Middle frame of a small IP67 servo motor. Sizes in mm, z back from the mounting face, x and y from the axis.

- Fills z 9 to 75.5, between 60 square end pieces.
- Steel stator, 56.08 h5, enters from the front and ends at z 60.5. Hold it against 4.5 Nm up to 95 °C and draw off its heat.
- Spigots with O-rings enter 4 deep: 55.97 front, 54.97 rear.
- A 2 mm dowel at (12.3, -27.6) enters each end by up to 3.8.
- M3 tie screws pass at (16, 26.5) and quarter turns; M2.5 tips enter the rear by 0.2 at (-16, 26.5) and turns.
- M4 heads, 7 across on a 70 circle at 45°, need straight access from behind.
- Power socket on top, face at y 33, centre x -7.8, z 65: rim 12 x 17 x 1.2, M2 plug screws 14.6 x 20, three pins inward at z 68.6, 4.2 apart, M3 earth screw at x -12, z 62.9.

We need 40,000 a year.

The raised socket face rules out a plain extrusion, and 40,000 a year pays for a die. I cast it in A380, with cores from both ends for the bore and slides for the outside. The outside is 60 square, with a groove down each corner for the M4 heads. The groove walls open by 2 degrees.

The bore is finished to 56 H6. The stator is shrunk in with 0.048 to 0.080 of interference; heating by 75 K takes 0.042, so it stays tight. Behind z 60.5 the bore steps to 55, and that shoulder stops the stator. Ahead of that shoulder the wall is 2 thick at the middle of the flats. Both mouths have a ramp 1.1 long that squeezes the O-rings gently.

The pad is 24 wide. A well 3.6 deep gives the earth lug a machined floor, and a window in that floor passes the pins. The M2 holes are flat-bottomed and 4.2 deep, which leaves 0.8 over the stator's seat. The outside is painted.

CAD program (build123d, mm):

```python
"""Stator body."""

from functools import cache
from math import cos, radians, sin, tan
from build123d import *

FRAME = 60
GROOVE_ROOT, GROOVE_R, GROOVE_EDGE_R, GROOVE_DRAFT = 20.3, 4.5, 1.2, 2
BODY_Z = 9
SHIELD_Z = 75.5
COVER_Z = 80
LOBE_FAR, LOBE_NEAR = 26.5, 16  # tie and cover screws stand beside the grooves, in two pinwheels
FIELD_X, FIELD_Z, FIELD_DEPTH = 16, 72, 0.15  # shallow field beside the power pad
STOCK = 0.4
FRONT_BORE = 56
REAR_BORE = 55
RAMP_L, RAMP_H = 1.1, 0.4  # 20 degree lead-in of each sealed bore, 0.36 wider at its mouth than the ring
DOWEL_AT = (12.3, -27.6)
DOWEL_HOLE = 2.1
DOWEL_ROOM = 4
CLEAR_M3 = 3.4
TIP_ROOM = 2
POINT, FLAT, MOUTH = 140, 180, 0.15  # drill points; chamfer of a tapped hole
POWER_TAP = (2, 0.4, 3.6, 4.2, FLAT)  # close over the stator's seat, so cut by a bottoming tap with a lead of 1.5 pitches
SHEET = 0.35
SHEETS = 120
STACK_Z = 18.5
STACK_L = SHEET * SHEETS  # the stator's sheets are stacked to this length within 0.2, varnish included; the count is nominal
STACK_END_Z = STACK_Z + STACK_L
POWER_Z, POWER_X, POWER_Y, POWER_PAD_L = 65, -7.8, 33, 19.2
POWER_SCREWS = (14.6, 20)
POWER_WINDOW, POWER_SEAT, POWER_WELL = (3.4, 12.2, 1.6), (12, 17, 2.6), (10.6, 14.8, 2.1)  # length, width, corner radius
WELL_DEPTH, WINDOW_DEPTH = 3.6, 10  # the well under the socket holds the earth screw, and the window in its floor passes the phases
PHASE_X = 3.6
EARTH_X = -2.1
PIN_PITCH = 4.2
SEAT_DEPTH = 1.2
UP = (Align.CENTER, Align.CENTER, Align.MIN)
DOWN = (Align.CENTER, Align.CENTER, Align.MAX)
QUARTERS = (0, 90, 180, 270)
CUT = Mode.SUBTRACT


def slope(angle):
    return tan(radians(angle))


def polar(r, angle):
    return r * cos(radians(angle)), r * sin(radians(angle))


def spun(x, y, angle):
    c, s = polar(1, angle)
    return x * c - y * s, x * s + y * c


def corners(length, width):
    return [(a * length / 2, b * width / 2) for a, b in ((-1, -1), (1, -1), (1, 1), (-1, 1))]


TIE_HOLES = [spun(LOBE_NEAR, LOBE_FAR, a) for a in QUARTERS]
COVER_HOLES = [spun(-LOBE_NEAR, LOBE_FAR, a) for a in QUARTERS]
EARTH_SCREW = (EARTH_X, -PIN_PITCH)
POWER_PAD = Plane((POWER_X, POWER_Y, POWER_Z), x_dir=(0, 0, 1), z_dir=(0, 1, 0))


def turned(*profile, radii=None):
    """A solid of revolution about Z through (r, z) points; radii rounds the corners that it numbers."""
    with BuildPart() as part:
        with BuildSketch(Plane.XZ) as section:
            with BuildLine():
                Polyline(*profile, close=True)
            make_face()
            for k, r in (radii or {}).items():
                fillet(section.vertices().sort_by_distance(profile[k])[0], r)
        revolve(axis=Axis.Z)
    return part.part


def drafted(sketch, z0, z1, angle, edge_r=0.0):
    """The sketch drawn from z0 to z1, narrowing by the draft angle; edge_r rounds its far end."""
    with BuildPart() as part:
        with BuildSketch(Plane.XY.offset(z0)):
            add(sketch)
        extrude(amount=z1 - z0, dir=(0, 0, 1))
        if angle:
            sides = [face for face in part.faces() if face.bounding_box().size.Z > 0.01]
            draft(sides, Plane((0, 0, z0), z_dir=(0, 0, z1 - z0)), angle)
        if edge_r:
            fillet(part.faces().sort_by(Axis.Z)[-1 if z1 > z0 else 0].edges(), edge_r)
    return part.part


def rounded(length, width, r):
    with BuildSketch() as sketch:
        RectangleRounded(length, width, r)
    return sketch.sketch


def grown(size, by):
    length, width, r = size
    return length + 2 * by, width + 2 * by, r + by


def outline(grow=0.0):
    """The frame's section: a square with a groove along each corner for the mounting screws."""
    half, root = FRAME / 2 + grow, GROOVE_ROOT + grow
    lip = root - (half - root) * slope(GROOVE_DRAFT)
    with BuildSketch() as sketch:
        Polygon(*[spun(x, y, a) for a in QUARTERS for x, y in ((half, lip), (root, root), (lip, half))], align=None)
        fillet([v for v in sketch.vertices() if abs(abs(v.X) - abs(v.Y)) < 0.01], GROOVE_R - grow)
        fillet([v for v in sketch.vertices() if max(abs(v.X), abs(v.Y)) > half - 0.01], GROOVE_EDGE_R + grow)
    return sketch.sketch


def drilled(d, depth):
    """A blind hole down from z = 0, with the drill's point."""
    return turned((0, 1), (d / 2, 1), (d / 2, -depth), (0, -depth - d / 2 / slope(POINT / 2)))


def tapped(d, pitch, tap_depth, drill_depth, point):
    """A blind tapped hole down from z = 0."""
    core = (d - pitch) / 2
    return turned((0, 1), (d / 2 + MOUTH, 1), (d / 2 + MOUTH, 0), (d / 2, -MOUTH), (d / 2, -tap_depth), (core, -tap_depth), (core, -drill_depth),
                  (0, -drill_depth - core * slope(90 - point / 2)))


def ramp(d, z, way):
    """(r, z) of the lead-in that squeezes an O-ring into bore d."""
    return [(d / 2 + RAMP_H, z), (d / 2, z + way * RAMP_L)]


BEYOND = 45  # a radius outside the whole body, pad included
BODY_BORE = [*ramp(FRONT_BORE, BODY_Z, 1), (FRONT_BORE / 2, STACK_END_Z), (REAR_BORE / 2, STACK_END_Z), *ramp(REAR_BORE, SHIELD_Z, -1)[::-1]]
EARTH_HOLE_DEPTH = 7


def cored_well():
    """The well and the window in the power pad, as cast."""
    with BuildPart() as part:
        add(drafted(rounded(*grown(POWER_WELL, -0.2)), STOCK, STOCK - WELL_DEPTH, 2))
        with Locations((PHASE_X, 0)):
            add(drafted(rounded(*grown(POWER_WINDOW, -0.35)), STOCK - WELL_DEPTH, -WINDOW_DEPTH - 1, 2))
    return POWER_PAD * part.part


@cache
def body_casting():
    front, rear, sunk = BODY_Z - STOCK, SHIELD_Z + STOCK, 6
    flush = GROOVE_ROOT - (POWER_Y - sunk - GROOVE_ROOT) * slope(GROOVE_DRAFT) + POWER_X  # the pad's side continues the groove's wall
    length = POWER_PAD_L + 2 * sunk * slope(GROOVE_DRAFT)
    with BuildPart() as part:
        with BuildSketch(Plane.XY.offset(front)):
            add(outline())
        extrude(amount=rear - front)
        add(POWER_PAD * drafted(rounded(length, 2 * flush, 1.8), -sunk, STOCK, GROOVE_DRAFT))
        with BuildSketch(Plane.YZ.offset(POWER_X)):  # cove behind the pad
            with Locations((FRAME / 2, POWER_Z + POWER_PAD_L / 2)):
                Rectangle(0.8, 0.8, align=Align.MIN)
            with Locations((FRAME / 2 + 0.8, POWER_Z + POWER_PAD_L / 2 + 0.85)):
                Circle(0.79, mode=CUT)
        extrude(amount=flush - 2, both=True)
        with Locations((POWER_X + flush, FRAME / 2, FIELD_Z)):
            Box(FIELD_X - POWER_X - flush, FIELD_DEPTH, rear - FIELD_Z, align=(Align.MIN, Align.MAX, Align.MIN), mode=CUT)
        add(turned((0, front), (FRONT_BORE / 2 - 0.25, front), (REAR_BORE / 2 - 0.55, STACK_END_Z), (REAR_BORE / 2 - 0.25, rear), (0, rear)), mode=CUT)
        add(cored_well(), mode=CUT)
    return part.part


with BuildPart() as part:
    add(body_casting())
    add(turned(*BODY_BORE, (BEYOND, SHIELD_Z), (BEYOND, BODY_Z)), mode=Mode.INTERSECT)
    with Locations(*TIE_HOLES):
        Cylinder(CLEAR_M3 / 2, COVER_Z, align=UP, mode=CUT)
    with Locations([(x, y, SHIELD_Z) for x, y in COVER_HOLES]):  # room for the tips of the cover screws
        add(drilled(CLEAR_M3, TIP_ROOM), mode=CUT)
    with Locations(Location((*DOWEL_AT, BODY_Z), (180, 0, 0)), (*DOWEL_AT, SHIELD_Z)):
        add(drilled(DOWEL_HOLE, DOWEL_ROOM), mode=CUT)
    split(bisect_by=POWER_PAD, keep=Keep.BOTTOM)
    for size, x, depth in ((POWER_SEAT, 0, SEAT_DEPTH), (POWER_WELL, 0, WELL_DEPTH), (POWER_WINDOW, PHASE_X, WINDOW_DEPTH)):
        with BuildSketch(POWER_PAD), Locations((x, 0)):
            RectangleRounded(*size)
        extrude(amount=-depth, mode=CUT)
    with Locations(POWER_PAD), Locations((*EARTH_SCREW, -WELL_DEPTH)):
        Cylinder(3 / 2, EARTH_HOLE_DEPTH, align=DOWN, mode=CUT)
    with Locations(POWER_PAD), Locations(*corners(*POWER_SCREWS)):
        add(tapped(*POWER_TAP), mode=CUT)

result = part.part
```
